- Covers a drawer of sealed lead-acid blocks, which may vent hydrogen. It is taken off to renew them.
- Datum, mm: drawer front y = 0, underside z = 0, middle x = 0.
- The drawer is 596 long and slides in a bay 204 wide and 120 high; its walls are 202.5 apart outside.
- Between y 22 and 580 the walls' upper rims are set in: outer faces at x ±99.94 above z 102.3, tops at z 114.5. They have M3 threads at z 110, y 115, 280, 445 and 563. The screws are countersunk M3 x 5 with undercut heads, 6 across and 1 high, which end inside the lid's sheet.
- End pieces support it from below at z 115.79.
- Blocks stand in columns at x 0 and ±65.5, in three rows centred at y 92, 244 and 396, with one more across at y 504.5.
- IP20: no finger may reach inside. Nothing rests on it.
- 3,000 a year.

Gas must get out and fingers must not get in. Ten groups of eight 5 mm holes, one group for each block, open 80 x 19.6 = 1,570 mm². They are simple punch hits in a sheet that is turret punched anyway.

The lid is 1.21 galvanised steel with its top at z 117. Two skirts 13 deep fold down outside the inset rims with 0.1 to spare. Their outer faces come level with the walls at 202.5, so nothing catches in the bay. Slits at the skirts' ends let the fold stop cleanly at y 22 and 580, while the flat top runs on over both end pieces.

Eight countersunk M3 holes, four a side, keep the heads flush. The countersink is 0.9 deep, three quarters of the sheet. As the lid bears no load, the two folds stiffen it enough and I add no ribs.

CAD program (build123d, mm):

```python
"""Lid. Its top is z = 0 here, which is z 117 in the drawer; x and y are the drawer's."""

from build123d import *

T, R = 1.21, 1.0  # galvanised sheet, inner bend radius
BEND = T + R
W = 202.5
H = 117
L = 596
RELIEF, RELIEF_PAST = 1.5, 0.8  # slit beside a bend, and how far it runs past it
SKIRT_Y, SKIRT_H = (22, 580), 13
LID_W = 201.5
LID_SCREW_Y, LID_SCREW_Z = (115, 280, 445, 563), 110
CSK_D, CSK_HOLE = 6, 4.2
VENT_D, VENT_PITCH, VENT_ROW = 5, 7.2, 6.3
VENT_HOLES = [((i - (n - 1) / 2) * VENT_PITCH, row * VENT_ROW) for row, n in ((-1, 3), (0, 2), (1, 3)) for i in range(n)]
COLUMN = 65.5
VENTS = [(i * COLUMN, 44 + j * 156) for j in range(3) for i in (-1, 0, 1)] + [(0, 548)]
DOWN = (Align.CENTER, Align.CENTER, Align.MAX)


def span(x, y, z, mode=Mode.ADD):
    """A box between three pairs of coordinates."""
    with Locations((sum(x) / 2, sum(y) / 2, sum(z) / 2)):
        return Box(abs(x[1] - x[0]), abs(y[1] - y[0]), abs(z[1] - z[0]), mode=mode)


def folded(plane, extent, *corners, t=T, r=R):
    """Sheet bent through the corners of its middle line, between two coordinates across the plane."""
    way = sum(plane.z_dir)
    with BuildPart() as strip:
        with BuildSketch(plane.offset(way * extent[0])):
            with BuildLine():
                FilletPolyline(*corners, radius=r + t / 2)
            trace(line_width=t)
        extrude(amount=way * (extent[1] - extent[0]), dir=plane.z_dir)
    return strip.part


def facing(at, way):
    return Location(Plane(at, z_dir=way))


def bore(d):
    """A hole through the sheet at each place; a place lies on the sheet and looks out of it."""
    Cylinder(d / 2, T, align=DOWN, mode=Mode.SUBTRACT)


def countersink():
    bore(CSK_HOLE)
    Cone(CSK_HOLE / 2, CSK_D / 2, (CSK_D - CSK_HOLE) / 2, align=DOWN, mode=Mode.SUBTRACT)


y0, y1 = SKIRT_Y
with BuildPart() as lid:
    span((0, LID_W / 2), (0, L), (-T, 0))
    span((W / 2 - BEND - RELIEF_PAST, W), (y0 - RELIEF, y1 + RELIEF), (-T, 0), Mode.SUBTRACT)
    add(folded(Plane.XZ, SKIRT_Y, (0, -T / 2), (W / 2 - T / 2, -T / 2), (W / 2 - T / 2, -SKIRT_H)))
    with Locations(*[facing((W / 2, y, LID_SCREW_Z - H), (1, 0, 0)) for y in LID_SCREW_Y]):
        countersink()
    mirror(about=Plane.YZ)
    with Locations(*VENTS), Locations(*VENT_HOLES):
        bore(VENT_D)

result = lid.part
```
